A welded machine stand has five pairs of legs. Each pair needs a cross piece at the bottom that joins the legs and takes two levelling feet.

- Legs: 30 mm square tube, standing on top at 210 mm either side of the middle.
- Levelling feet: M12, 40 mm of thread, pad 50 mm across, 205 mm either side of the middle. They must raise the stand by 15 mm on an uneven floor.
- Load: up to 1,100 N down each leg while the stand is being levelled.
- Each foot screws into a standard M12 weld nut (DIN 929, hexagonal, with a 14.8 mm centring collar), which a torch must be able to reach.
- Workshop floor, with foam crumbs; the ends will be plugged.
- Needed: 400 a year.

The feet stand almost under the legs. With a 5 mm offset, 1,100 N bends the bar by only 5.5 N m, so bending doesn't set its size. Access does. The bar is S235 square tube, 90 x 90 x 3, whose 84 mm opening lets a welding torch reach a nut behind each foot hole, 35 mm in from the end. The top also leaves 24 mm of flat on each side of a leg for its weld.

At 480 mm long, the bar passes the legs' outer faces by 15 mm. The only holes are two of 15 mm in the bottom wall, which take the weld nut's 14.8 mm collar and centre it. Plain M12 clearance holes of 13.5 mm would be 1.3 mm too small for the collar, and the nut would stand off the wall with nothing to centre it. The thread runs up into the hollow tube, so nothing stops it over its full adjustment. Sawing and one drilling jig make the part, and standard ribbed plugs fit the ends.

The model, in build123d:

```python
"""Foot bar."""

from collections import namedtuple
from build123d import *

TUBE_WALL, FOOT_WALL = 2, 3
FOOT = 90
FOOT_L = 480
LEVELLER_V = 205
PITCH = {3: 0.5, 4: 0.7, 5: 0.8, 6: 1, 12: 1.75, 16: 1.5}  # M16 is a fine thread
COLLAR_HOLE = 15  # takes the 14.8 collar of an M12 weld nut
Z = Vector(0, 0, 1)
BOTH = (-1, 1)
FROM_TOP = (Align.CENTER, Align.CENTER, Align.MAX)
Holes = namedtuple("Holes", "d spots along depth tap blind sink", defaults=(False, False, 0))


def drilled_depth(row):
    return row.depth + 3 * PITCH[row.d]


def drill(*rows):
    """Cuts rows of holes in the part that is being built."""
    for row in rows:
        with Locations(*[Location(Plane(spot, z_dir=-row.along)) for spot in row.spots]):
            Cylinder(row.d / 2, row.depth, align=FROM_TOP, mode=Mode.SUBTRACT)
            if row.tap and row.blind:
                Cylinder((row.d - PITCH[row.d]) / 2, drilled_depth(row), align=FROM_TOP, mode=Mode.SUBTRACT)
            if row.sink:
                Cone(row.d / 2, row.sink / 2, (row.sink - row.d) / 2, align=FROM_TOP, mode=Mode.SUBTRACT)


def tube_section(w, h, wall=TUBE_WALL):
    with BuildSketch(Plane.YZ) as section:
        RectangleRounded(w, h, 2 * wall)
        RectangleRounded(w - 2 * wall, h - 2 * wall, wall, mode=Mode.SUBTRACT)
    return section.sketch


FOOT_HOLES = [Holes(COLLAR_HOLE, [(i * LEVELLER_V, 0, -FOOT / 2) for i in BOTH], Z, FOOT_WALL)]
w = FOOT
h = FOOT
length = FOOT_L
holes = FOOT_HOLES
mitred = False
wall = FOOT_WALL

with BuildPart() as part:
    extrude(tube_section(w, h, wall), length / 2, both=True)
    for end in BOTH if mitred else ():
        split(bisect_by=Plane((end * (length - w) / 2, 0, 0), z_dir=(-end, 1, 0)))
    drill(*holes)

result = part.part
```
